The underside of an inspection machine has to be closed against dust and hands, and the supply sockets need a panel low at the rear.

Datum: x from the machine's middle, y from its front face, z from the floor.
- Two lifting skids: undersides at z = 135, x = ±485, with M6 threads at y = 350, 650, 950 and 1240. Steel pads are screwed on from below there, and forks lift 1000 kg by them at four places, each about 50 × 100 mm.
- M30 feet pass at x = ±485, y = 245 and 1345.
- Edge covers: inner faces at x = ±535, up to z = 194. Above that the side walls stand at x = ±572.
- Front plate: back face at y = 60. Rear face of the machine: y = 1396. Rear doors begin at z = 304.
- Sockets in the rear face, z = 235: 28 mm at x = -330, 220 and 300; 16 at -240; 24 at 140.
- The socket at x = -330 is the mains inlet, 220 V. Its earth lead ends on an M5 weld stud on the inside of the rear sheet, at x = -390, z = 235.
- Cables lie on it. 200 a year.

I fold floor and socket panel from one 2 mm DC01 sheet, so there is no seam at the rear where dust would enter. It is laser-cut, bent, welded at the corners and powder coated. The earth stud is a bought part and not in the model; it is welded on before coating and masked, so that the lug meets bare metal.

The sheet lies between the skids and the fork pads, and the pads' own M6 screws hold it. Lifting only squeezes it: 2.5 kN on 50 × 100 mm is 0.5 MPa. No fork load bends the sheet.

Side flanges 35 high stand beside the edge covers and stiffen the long edges. Their outer faces are at x = ±534.5, so the pan is 1069 wide and the room between the covers is 1070. At the full 1070 it would have no play, and powder coat adds about 0.15 mm; now 0.85 mm is left for the bends' error. The rear flange rises to z = 300, 4 mm below the doors. Above z = 197 it widens to x = ±570, because the covers end 3 mm below that and would otherwise leave a gap at each side. Below z = 197 it reaches x = ±534.5, from the top of its bend at z = 137. If it were only as wide as its bend, ±530.5, it would leave a slot of 4.5 mm beside each cover, open to dust from the side flanges' top at z = 168 upward.

The feet's holes are 36 for M30 stems, so the stems pass without touching. The sockets' holes have 0.4 mm of play.

The model, in FreeCAD:

```python
"""Floor pan."""

import math
import FreeCAD as App
import Part
from FreeCAD import Vector

WIDTH, DEPTH, HEIGHT, BOTTOM = 1174, 1396, 1642, 130
SIDE = WIDTH / 2
PANEL_DEEP = 15
DOOR_T = 2
GAP = 2
SEAM_GAP = 3
WALL = SIDE - PANEL_DEEP
CORNER = 64
LOW_SEAM, TOP_SEAM = BOTTOM + CORNER, HEIGHT - CORNER
SURROUND_D = 55
PORTAL_T = 5
FRONT = SURROUND_D + PORTAL_T
BAND_Z = (826, 970)
COVER_IN = 535
FOOT_X = 485
FOOT_Y = (245, 1345)
FOOT_M = 30
LOWER_PANEL_Z = (LOW_SEAM + SEAM_GAP, BAND_Z[0])
REAR_DOOR_Z = (304, TOP_SEAM - 4)
INLET_Z = 235
INLETS = {"Mains inlet": (-330, 28), "Air inlet": (-240, 16), "Network socket": (140, 24), "Upstream socket": (220, 28), "Downstream socket": (300, 28)}
TUBE = 100
SILL_Z = 250
SKID = 65
SKID_SCREW_Y = (350, 650, 950, 1240)
CLEAR = {2.5: 2.9, 3: 3.4, 4: 4.5, 5: 5.5, 6: 6.6, 8: 9}
X = Vector(1, 0, 0)
Y = Vector(0, 1, 0)
Z = Vector(0, 0, 1)
BOTH = (-1, 1)


def sin(a):
    return math.sin(math.radians(a))


def cos(a):
    return math.cos(math.radians(a))


def block(x0, x1, y0, y1, z0, z1):
    return Part.makeBox(x1 - x0, y1 - y0, z1 - z0, Vector(x0, y0, z0))


def rod(spots, way, d, long):
    return [Part.makeCylinder(d / 2, long, Vector(*p), way) for p in spots]


def fold(a, b, out, up, t, leg, angle=90):
    """A bend of inside radius t and a straight leg, on the edge a to b of a sheet's outer face."""
    a, b = Vector(*a), Vector(*b)

    def on(r, turn, along=0):
        return a + out * (r * sin(turn) + along * cos(turn)) + up * (2 * t - r * cos(turn) + along * sin(turn))

    section = Part.Wire([
        Part.Arc(on(2 * t, 0), on(2 * t, angle / 2), on(2 * t, angle)).toShape(),
        Part.LineSegment(on(2 * t, angle), on(2 * t, angle, leg)).toShape(),
        Part.LineSegment(on(2 * t, angle, leg), on(t, angle, leg)).toShape(),
        Part.LineSegment(on(t, angle, leg), on(t, angle)).toShape(),
        Part.Arc(on(t, angle), on(t, angle / 2), on(t, 0)).toShape(),
        Part.LineSegment(on(t, 0), on(2 * t, 0)).toShape(),
    ])
    return Part.Face(section).extrude(b - a)


FLOOR_Z = SILL_Z - TUBE / 2 - SKID - DOOR_T


def make_floor_pan():
    """Hangs under the skids; its rear flange carries the inlets."""
    t, z, top = DOOR_T, FLOOR_Z, REAR_DOOR_Z[0] - 4
    x, y1 = COVER_IN - 0.5 - 2 * t, DEPTH - 2 * t  # 0.5 of play beside each edge cover
    pan = block(-x, x, FRONT, y1, z, z + t)
    sheets = [fold((s * x, FRONT, z), (s * x, y1, z), X * s, Z, t, 31) for s in BOTH]
    sheets.append(fold((-x, y1, z), (x, y1, z), Y, Z, t, top - z - 2 * t))
    sheets.append(block(-x - 2 * t, x + 2 * t, DEPTH - t, DEPTH, z + 2 * t, top))  # above its bend the rear flange is as wide as the pan
    sheets.append(block(GAP - WALL, WALL - GAP, DEPTH - t, DEPTH, LOWER_PANEL_Z[0], top))
    pan = pan.multiFuse(sheets).removeSplitter()
    holes = rod([(s * FOOT_X, y, z) for s in BOTH for y in FOOT_Y], Z, FOOT_M + 6, t)
    holes += rod([(s * FOOT_X, y, z) for s in BOTH for y in SKID_SCREW_Y], Z, CLEAR[6], t)
    for at, d in INLETS.values():
        holes += rod([(at, DEPTH, INLET_Z)], Y * -1, d + 0.4, t)
    return pan.cut(holes)


result = make_floor_pan()
Part.show(result)
```
